The electronics bay of a drone must breathe, so that its barometer reads the outside pressure, while rain stays out. This part fills three slits in the right side of the hull.

- The slits lie in a plane through (181, 4, 373) mm, from the hull's centre and the ground. It falls outward at 40°; the slits are skewed 51° within it.
- They are 62, 84 and 76 mm long, 7 mm wide and 21 mm apart.
- The shell's curved outer and inner surfaces are supplied as surface data.
- Each slit receives one filter strip, 40 × 3.4 × 4 mm.
- Open area: at least 350 mm².
- It is fitted from inside. Stay above the shell's joint at height 324 mm, and outboard of x = 115 mm for the lid.
- Weather: IP54. Quantity: 5 a year.

Three loose inserts would each need lining up and sealing. I join three ribs to one back plate, so they enter together and one glue line closes all the slits. The plate is 3 mm thick and follows the shell's inner surface with 0.3 mm for glue, both measured square to the slits' plane. At the shell's upright wall that leaves 3 × sin 40° = 1.9 mm of plate and 0.2 mm for glue. It ends at height 327 mm, which keeps it off the joint.

The ribs are 6.6 mm wide, which leaves 0.2 mm a side, and finish 0.4 mm below the outer skin, measured the same way. Each has a slot of 40.2 × 3.6 mm for its filter strip. The strips give 3 × 40 × 3.4 = 408 mm² of open area.

Both faces are doubly curved and only five are needed, so I print the part in PA12 powder. That needs no mould and no supports in the slots. The rain seal is still to be tested.

CAD program (CadQuery, mm):

```python
"""Vent right. Three slotted ribs on a back plate. Filter strips keep rain out; through their 400 mm2, and as much in the left vent, the barometer follows the outside in 0.1 s."""

import math
import cadquery as cq

JOINT = 290
ARM_TIP = 643
BELLY_Z, DECK_Z = 245, 382
PARTING_Z = 324  # glue line of the two shells
GLUE, CUT_PLAY = 0.1, 0.2  # play on each side of a filter strip, and of a rib
SEAM = 0.4  # from the outer skin down to the ribs, square to the slits' plane
SKIM = 0.5  # what a flat seat takes off a sculpted face


def across(at, half, *rolls):
    """Both sides of a station that lies square to the arm, half wide."""
    near, far = (at - half) / math.sqrt(2), (at + half) / math.sqrt(2)
    return (near, far, *rolls, far, near, *rolls)


SKIN = [
    (0, BELLY_Z, DECK_Z, 0, 213, 32, 40, 12, 15, 10, 210, 0, 70, 44, 24, 30, 14),
    (70, BELLY_Z, DECK_Z, 38, 213, 32, 40, 12, 15, 10, 210, 32, 70, 44, 24, 30, 14),
    (140, BELLY_Z, DECK_Z, 76, 213, 33, 40, 12, 15, 10, 211, 68, 66, 46, 26, 32, 16),
    (200, BELLY_Z, DECK_Z, 108, 213, 36, 42, 14, 15, 11, 212, 103, 52, 50, 28, 36, 18),
    (236, BELLY_Z, 381, 131, 213, 40, 46, 16, 20, 14, 213, 131, 44, 48, 26, 34, 20),
    (262, 248, 385, *across(262, 48, 40, 48, 18, 30, 16)),
    (288, 294, 394, *across(288, 39, 35, 46, 27, 42, 6)),
    (320, 320, 407, *across(320, 35, 32, 42, 31, 40, 1)),  # keel raised to clear the lower blade tips
    (370, 329, 415, *across(370, 31, 29, 40, 29, 39, 0)),
    (440, 345, 419, *across(440, 28, 26, 35, 26, 35, 0)),
    (510, 357, 420, *across(510, 26, 24, 30, 24, 30, 0)),
    (580, 363, 421, *across(580, 24, 22, 26, 22, 26, 0)),
    (ARM_TIP + 2, 364, 420, *across(ARM_TIP + 2, 24, 22, 22, 22, 22, 0)),
]
FLOOR_Z, ROOF_Z = 248, 372  # inside of the hull
BAY = [  # x and y at the glue line; walls of 4 to 6, and 7 at the shoulders
    (0, FLOOR_Z + SKIM, ROOF_Z, 0, 205, 14, 20, 10, 12, 6, 200, 0, 39, 29, 21, 26, 8),
    (70, FLOOR_Z + SKIM, ROOF_Z, 38, 205, 14, 20, 10, 12, 6, 200, 32, 39, 29, 21, 26, 8),
    (140, FLOOR_Z + SKIM, ROOF_Z, 76, 205, 15, 21, 10, 12, 6, 200, 68, 36, 29, 22, 28, 9),
    (190, FLOOR_Z + SKIM, ROOF_Z, 104, 205, 17, 23, 12, 13, 7, 200.5, 98, 29, 29, 24, 31, 10),
    (216, FLOOR_Z + SKIM, ROOF_Z, 124, 204, 20, 24, 14, 16, 8, 201, 122, 25, 28, 24, 31, 11),
    (230, 251, ROOF_Z, 139, 205, 22, 25, 16, 20, 9, 203, 139, 24, 27, 22, 29, 11),
    (241, 283, ROOF_Z, 151, 208, 24, 25, 14, 14, 6, 206, 151, 24, 26, 14, 14, 7),
    (262, 292, ROOF_Z, 161, 212, 22, 22, 13, 13, 5, 211, 161, 22, 22, 13, 13, 5),
    (272, 303, 371, *across(272, 27, 18, 18, 13, 13, 2)),
    (278, 314, 367, *across(278, 14, 11, 11, 9, 8, 0)),
]
HATCH_LAND = (195, 14, 14, 16, 16, 0)  # the front wall is thicker as far as the hatch frame reaches
FRONT_BAY = [(*row[:4], *HATCH_LAND, *row[10:]) for row in BAY[:5]] + BAY[5:]
ROOF_POCKET_Z, ROOF_POCKET_X, ROOF_RIM = 377, 156, 4  # hollow under the deck, on each side of the lid
LID_WAIST = 230
LID_WAIST_R = 217
SEAT_R = 9
VENT_AT, VENT_TILT, VENT_SKEW = (181, 4, 373), 40, 51
VENT_LENGTHS, VENT_W, VENT_PITCH = (62, 84, 76), 7, 21
VENT_BACK, VENT_LAP, VENT_BOND = 3, 7, 0.3
VENT_FOOT_Z = PARTING_Z + 3  # the back plate reaches below the lowest slit, so its bond runs all round
VENT_PLUG = (40, 3.4)  # filter strip
VENT_PLUGS = [(-VENT_PITCH, -3, 3), (0, -4, -9), (VENT_PITCH, -10.5, -18)]  # across the ribs, depth and slope
FAR = 300  # longer than any cut


def faired(rows, share):
    """The station at that share (0 to 1) of the rows, on the smooth curves that they steer."""
    rows = [[2 * a - b for a, b in zip(rows[0], rows[1])], *rows, [2 * a - b for a, b in zip(rows[-1], rows[-2])]]
    k = min(int(share * (len(rows) - 3)), len(rows) - 4)
    t = share * (len(rows) - 3) - k
    weights = ((1 - t) ** 3, 3 * t**3 - 6 * t * t + 4, 3 * (t + t * t - t**3) + 1, t**3)
    return [sum(w * v for w, v in zip(weights, column)) / 6 for column in zip(*rows[k : k + 4])]


def share_at(rows, distance):
    low, high = 0, 1
    for _ in range(48):
        middle = (low + high) / 2
        low, high = (middle, high) if faired(rows, middle)[0] < distance else (low, middle)
    return low


def stations(rows, start, end, count):
    a, b = share_at(rows, start), share_at(rows, end)
    return [faired(rows, a + (b - a) * k / count) for k in range(count + 1)]


def flank(station, side):
    """Half a section, from the crown round to the keel; side 0 is the hatch side, 1 the waist side."""
    distance, keel, crown = station[:3]
    x, y, top_in, top_down, low_in, low_up, lean = station[3 + 7 * side : 10 + 7 * side]
    along = distance / math.sqrt(2)
    out = cq.Vector(x - along, y - along, 0).normalized()
    top, low = cq.Vector(x, y, crown), cq.Vector(x, y, keel) - out * lean
    down = (low - top).normalized()
    p = [
        cq.Vector(along, along, crown),
        top - out * top_in,
        top + down * top_down,
        low - down * low_up,
        low - out * low_in,
        cq.Vector(along, along, keel),
    ]

    def roll(a, corner, b):
        return cq.Edge.makeBezier([a, a + (corner - a) * 0.55, b + (corner - b) * 0.55, b])

    return [
        cq.Edge.makeLine(p[0], p[1]),
        roll(p[1], top, p[2]),
        cq.Edge.makeLine(p[2], p[3]),
        roll(p[3], low, p[4]),
        cq.Edge.makeLine(p[4], p[5]),
    ]


def quarter(rows, end):
    """The faces of one quarter, lofted from the middle to the arm."""
    rings = [cq.Wire.assembleEdges(flank(s, 0) + flank(s, 1)) for s in stations(rows, 0, end, 24)]
    sides = [f for f in cq.Solid.makeLoft(rings).Faces() if f.geomType() != "PLANE"]
    return [*sides, cq.Face.makeFromWires(rings[-1])]


def hull_body(rear, front, end):
    faces = quarter(rear, end) + [f.mirror("XZ") for f in quarter(front, end)]
    shell = cq.Shell.makeShell(faces + [f.mirror("YZ") for f in faces])
    return cq.Workplane(obj=cq.Solid.makeSolid(shell))


def skin():
    return hull_body(SKIN, SKIN, JOINT)


def bay():
    """Its walls stand upright, for the cutter."""

    def half(row):
        return (row[0], BELLY_Z, *row[2:9], 0, *row[10:16], 0)

    return hull_body([half(row) for row in BAY], [half(row) for row in FRONT_BAY], BAY[-1][0])


def vent_plane():
    tilt, skew = math.radians(VENT_TILT), math.radians(VENT_SKEW)
    along = (math.cos(tilt) * math.cos(skew), math.sin(skew), -math.sin(tilt) * math.cos(skew))
    return cq.Plane(VENT_AT, along, (math.sin(tilt), 0, math.cos(tilt)))


def vent_slits(by, reach):
    slits = cq.Workplane(vent_plane()).workplane(offset=-reach)
    for k, length in enumerate(VENT_LENGTHS):
        slits = slits.moveTo(0, (1 - k) * VENT_PITCH).slot2D(length + 2 * by, VENT_W + 2 * by)
    return slits.extrude(2 * reach)


def roof_pocket():
    radius = LID_WAIST_R - ROOF_RIM
    half = math.sqrt(radius**2 - (LID_WAIST / 2 + LID_WAIST_R - ROOF_POCKET_X) ** 2)
    return (
        cq.Workplane("XY", origin=(0, 0, ROOF_POCKET_Z))
        .moveTo(ROOF_POCKET_X, -half)
        .threePointArc((LID_WAIST / 2 + ROOF_RIM, 0), (ROOF_POCKET_X, half))
        .close()
        .extrude(PARTING_Z - ROOF_POCKET_Z)
        .edges("|Z")
        .fillet(SEAT_R)
    )


plane = vent_plane()
room = bay().union(roof_pocket())

outline = (
    cq.Sketch()
    .rect(max(VENT_LENGTHS) + VENT_LAP, 2 * VENT_PITCH + VENT_W + VENT_LAP)
    .vertices()
    .fillet(VENT_W)
)
back = (
    cq.Workplane(plane)
    .workplane(offset=-36)
    .placeSketch(outline)
    .extrude(2 * 36)
    .intersect(room.translate(plane.zDir * -VENT_BOND))
)

vent = (
    vent_slits(-CUT_PLAY, 34)
    .intersect(skin().translate(plane.zDir * -SEAM))
    .union(back)
    .cut(room.translate(plane.zDir * -(VENT_BOND + VENT_BACK)))
    .intersect(
        cq.Workplane("XY", origin=(LID_WAIST / 2 + 2 * VENT_LAP, 0, VENT_FOOT_Z)).box(
            FAR, FAR, FAR, centered=(False, True, False)
        )
    )
)
for y, z, slope in VENT_PLUGS:
    place = plane.location * cq.Location((0, y, z), (0, 1, 0), slope)
    vent = vent.cut(cq.Workplane(cq.Plane(place)).box(VENT_PLUG[0] + 2 * GLUE, VENT_PLUG[1] + 2 * GLUE, FAR))

result = vent
```
